- Closes the rear of a robot's elbow and carries three wrist motors. Datum: axis 4 on the housing's rear face; (across, up) in mm.
- Housing: 203 x 320; M8 threads (±72, -82), (±86, 22), (±38, 194); 8 mm dowels (-25, -92), (72, 160).
- Motors behind, 80 square, 70 pilot, four M5 on 90: (0, 0), (34.4, 83.1), (-50, 86.6). Shafts 35 long.
- Gearhead in front of the last motor, seated at the datum: 70 pilot, eight M5 on 80. The shaft must enter it by 20. It stays when the motor is changed.
- Its pinion meshes 100 from axis 4; 0.08 backlash; 4 kN at peak.
- Idler post: 12 pilot, M6, (17.2, 41.6).
- Rear cover: 205 x 333, its top at 226 up; gasket 66 behind; M6 spacers (±40, -78), (±22, 172).
- Cable fitting: M40, +across side, 41 behind, level with axis 4. Guide tube: 28, (-55, 150).
- Earth terminal behind: M6, (0, 148).
- Grease in front, dry behind. 400 yearly.

One A356 sand casting serves as gear room wall, motor mount and shell. It is a tub: a 12 mm floor against the housing, with 5 mm walls running back to the cover.

The floor gives M5 threads 12 mm of length and still lets the motor shaft enter the gearhead by 23 mm. Gearhead and motor share one 70 mm bore from opposite sides, each with its own screws, so the gearhead stays when the motor goes.

The gear centres can't be adjusted. An error of 0.1 mm closes the teeth by 2 x 0.1 x tan 20 = 0.07 mm, nearly all of the backlash. So the gearhead's bore is H7 within 0.04 mm, and is machined together with the dowel holes.

The side wall is spot-faced inside and out round the 40.5 mm cable hole, so fitting and nut seat flat. The guide tube passes through a 34 mm hole, which leaves room for a rubber seal.

The part in CadQuery (millimetres):

```python
"""Motor plate. X points forward, y across and z up; the brief's datum lies at (-142, 0, 40)."""

import math
import cadquery as cq

ELBOW_OFFSET = 40
LEAD = 0.5
CLEAR = {8: 9}


def polar(r, angle):
    return r * math.cos(math.radians(angle)), r * math.sin(math.radians(angle))


def circle(centre, d, n, start=0):
    """n places on a bolt circle."""
    offsets = [polar(d / 2, start + 360 * k / n) for k in range(n)]
    return [(centre[0] + y, centre[1] + z) for y, z in offsets]


SMALL = dict(pcd=90, m=5, pilot=70)
ELBOW_SECTION = [(60, -68), (92, -55), (104, 0), (104, 178), (55, 257), (-55, 257), (-104, 178), (-104, 0), (-92, -55), (-60, -68)]
ELBOW_REAR = -142
TUB_REAR = -208
ROOF_RISE = 0.16  # behind the housing
TUB_FLOOR = 12
SHELL_WALL = 5
DRAFT = 1
J4_BEARING, J5_BEARING = 30, -22.5  # of the two upper motors about axis 4, from upright
MOTOR_X = ELBOW_REAR - TUB_FLOOR
TUB_SCREWS = [(72, -42), (86, 62), (38, 234), (-38, 234), (-86, 62), (-72, -42)]
TUB_DOWELS = [(-25, -52), (72, 200)]
SPACERS = [(40, -38), (22, 212), (-22, 212), (-40, -38)]
ELBOW_EARTH = (0, 188)
SOCKET_AT = (-55, 190)
GUIDE_HOLE_D = 34
GLAND_AT = (-183, 101.6, ELBOW_OFFSET)
GLAND_D = 40
GLAND_WALL = 3.8
GLAND_SPOT_D = 54
J4_MODULE = 2
J4_TEETH = (25, 75)
GEARHEAD_CIRCLE = 80
TRAIN_MODULE = 1.5
TRAIN_TEETH = 30
TRAIN_STEP = TRAIN_MODULE * TRAIN_TEETH


def beside_axis_4(centres, bearing):
    """A place (y, z) on the floor of the motor plate."""
    up, across = polar(centres, bearing)
    return -across, ELBOW_OFFSET + up


J4_MOTOR = beside_axis_4(J4_MODULE * sum(J4_TEETH) / 2, J4_BEARING)
J5_MOTOR = beside_axis_4(2 * TRAIN_STEP, J5_BEARING)
J6_MOTOR = beside_axis_4(0, 0)
IDLER_POST = beside_axis_4(TRAIN_STEP, J5_BEARING)


def bore(plane, points, d, depth):
    """Plain holes, from the plane along its normal."""
    return plane.pushPoints(points).circle(d / 2).extrude(depth)


def seat(plane, points, d, depth):
    """Bores that take a spigot, a pin or a bearing, with a lead-in."""
    way = cq.Vector(0, 0, math.copysign(1, depth))
    origin = cq.Vector(0, 0, 0)
    hole = cq.Solid.makeCylinder(d / 2, abs(depth), origin, way)
    lead_in = cq.Solid.makeCone(d / 2 + LEAD, d / 2, LEAD, origin, way)
    tool = hole.fuse(lead_in)
    return plane.pushPoints(points).eachpoint(lambda loc: tool.moved(loc), True)


def outline(points, r):
    """A polygon with rounded corners."""
    return cq.Sketch().polygon([*points, points[0]]).vertices().fillet(r)


def inset(points, d):
    """The polygon with each side moved in by d."""
    moved = []
    for a, b, c in zip([points[-1], *points], points, [*points[1:], points[0]]):
        u = cq.Vector(b[0] - a[0], b[1] - a[1], 0).normalized()
        v = cq.Vector(c[0] - b[0], c[1] - b[1], 0).normalized()
        k = d / (1 + u.dot(v))
        moved.append((b[0] - (u.y + v.y) * k, b[1] + (u.x + v.x) * k))
    return moved


def lean(height, degrees=1.5):
    return abs(height) * math.tan(math.radians(degrees))


def tail_outline(x, wall=0):
    """The elbow's section behind the housing, where it widens again and the roof rises."""
    rise = (ELBOW_REAR - x) * ROOF_RISE
    points = [(y, z + rise * (z > 0)) for y, z in ELBOW_SECTION]
    return inset(points, wall + lean(ELBOW_REAR, DRAFT) + (x - ELBOW_REAR) * lean(1, DRAFT))


def tail(rows, wall=0):
    """A length of the tail from rows of (x, inset)."""
    sections = [
        outline(tail_outline(x, wall + edge), 14 - wall).moved(cq.Location((0, 0, x)))
        for x, edge in rows
    ]
    return cq.Workplane("YZ").placeSketch(*sections).loft(ruled=True)


POST_PILOT = (12, 2.5)

floor = cq.Workplane("YZ", origin=(MOTOR_X, 0, 0))
front = cq.Workplane("YZ", origin=(ELBOW_REAR, 0, 0))
gland = cq.Workplane("XZ", origin=GLAND_AT)

motors = [J4_MOTOR, J5_MOTOR, J6_MOTOR]
motor_screws = [point for motor in motors for point in circle(motor, SMALL["pcd"], 4, 45)]
gearhead_screws = circle(J4_MOTOR, GEARHEAD_CIRCLE, 8, 22.5)

# the tub and its machined floor
plate = (
    tail([(TUB_REAR, 0), (ELBOW_REAR, 0)])
    .cut(tail([(TUB_REAR, 0), (MOTOR_X - 5, 0), (MOTOR_X - 2, 2)], SHELL_WALL))
    .cut(floor.placeSketch(outline(tail_outline(MOTOR_X, SHELL_WALL + 2.5), 11)).extrude(-4))
)

# motors, gearhead and idler post
plate = (
    plate.cut(seat(floor, motors, SMALL["pilot"], TUB_FLOOR))
    .cut(seat(front, [J4_MOTOR], SMALL["pilot"], -TUB_FLOOR))
    .cut(bore(floor, motor_screws + gearhead_screws, SMALL["m"], TUB_FLOOR))
    .cut(seat(front, [IDLER_POST], POST_PILOT[0], -POST_PILOT[1] - 0.5))
)

# threads, screws, dowels and socket
plate = (
    plate.cut(bore(floor, [IDLER_POST, *SPACERS, ELBOW_EARTH], 6, TUB_FLOOR))
    .cut(bore(floor, TUB_SCREWS, CLEAR[8], TUB_FLOOR))
    .cut(seat(front, TUB_DOWELS, 8, -TUB_FLOOR))
    .cut(seat(front, [SOCKET_AT], GUIDE_HOLE_D, -TUB_FLOOR))
)

# cable gland, spot-faced outside and inside
plate = (
    plate.cut(gland.circle((GLAND_D + 0.5) / 2).extrude(GLAND_WALL))
    .cut(gland.circle(GLAND_SPOT_D / 2).extrude(-5))
    .cut(gland.workplane(offset=GLAND_WALL).circle(GLAND_SPOT_D / 2).extrude(5))
)

result = plate
```
